Four of these hold a stepper motor together lengthwise, so 20,000 a year. Each has to keep 4 kN of clamping force through years of heating and cooling.

From the seat under its head, in the aluminium front cover, it is 137.8 mm to the face of the rear cover. In between lies a stack of steel sheets whose length varies by 0.25 mm either way, with 5.5 mm holes. The rear cover is also aluminium, tapped M5 x 0.8, with 12 mm of full thread in a blind hole.

The seat lies only 4 mm below the face that bolts to the machine, in a pocket 13.5 mm wide, and nothing may stand above that face. Assembly is by power driver from the front. The outside sees workshop dust with a little oil.

A long, plain pin with a head is a job for cold heading, and its thread is rolled. 23MnB4 heads easily and is then hardened to 28 HRC and blackened. At 4 kN the thread's 14.2 mm² carries 282 MPa, well within that steel.

The shank is 4.5 mm, from which an M5 thread can be rolled up directly, and it clears the 5.5 mm holes by 0.5 mm all round. Over 130 mm of shank, 4 kN stretches the screw by about 0.16 mm. That spring keeps the clamp when the covers and the stack expand differently.

A length of 148 mm puts 10.2 mm into the rear thread: two diameters for aluminium, and short of the 12 mm limit even with a short stack. The last 18 mm are threaded. The pan head, 9.5 mm across and 3.7 mm high, stays 0.3 mm below the machine's face. Its cross recess is 2.2 mm deep.

The model, in build123d:

```python
"""Tie screw. A through bolt with an ISO 7045 pan head and a no. 2 cross recess; z = 0 under the head."""

from math import cos, radians, sin
from build123d import *

TIE_D = 5
TIE_LEN = 148  # enters the rear bell by 10.2, and by 9.1 to 11.3 at the limits of screw and stack
TIE_SHANK_D, TIE_THREAD = 4.5, 18  # a through bolt: the thread is rolled up from the plain shank
TIE_HEAD_D, TIE_HEAD_H, TIE_RIM_H, TIE_CROWN_D = 9.5, 3.7, 1.6, 5.4
CROSS_W, CROSS_SPAN, CROSS_DEPTH, CROSS_CONE_D = 1, 4.8, 2.2, 3.2  # the wings have a flat floor
LEAD_IN = 0.5


def polar(radius, angle):
    return radius * cos(radians(angle)), radius * sin(radians(angle))


def turned(corners, angle):
    """Corners (x, y, radius) turned about the axis."""
    c, s = polar(1, angle)
    return [(x * c - y * s, x * s + y * c, r) for x, y, r in corners]


def cross():
    arm = [(CROSS_SPAN / 2, -CROSS_W / 2, 0), (CROSS_SPAN / 2, CROSS_W / 2, 0), (CROSS_W / 2, CROSS_W / 2, 0)]
    return [c[:2] for k in range(4) for c in turned(arm, 90 * k)]


def crown():
    """The pan head's dome, from its flat top to its rim."""
    return Edge.make_tangent_arc((TIE_CROWN_D / 2, TIE_HEAD_H), (1, -0.3), (TIE_HEAD_D / 2, TIE_RIM_H))


shank, thread, head = TIE_SHANK_D / 2, TIE_D / 2, TIE_HEAD_D / 2
with BuildPart() as screw:
    with BuildSketch(Plane.XZ):
        with BuildLine():
            Polyline((head, TIE_RIM_H), (head, 0), (shank, 0), (shank, TIE_THREAD - TIE_LEN), (thread, TIE_THREAD - TIE_LEN), (thread, LEAD_IN - TIE_LEN),
                     (thread - LEAD_IN, -TIE_LEN), (0, -TIE_LEN), (0, TIE_HEAD_H - CROSS_DEPTH), (CROSS_CONE_D / 2, TIE_HEAD_H), (TIE_CROWN_D / 2, TIE_HEAD_H))
            add(crown())
        make_face()
    revolve(axis=Axis.Z)
    with BuildSketch(Plane.XY.offset(TIE_HEAD_H)):
        Polygon(*cross())
    extrude(amount=-CROSS_DEPTH, mode=Mode.SUBTRACT)

result = screw.part
```
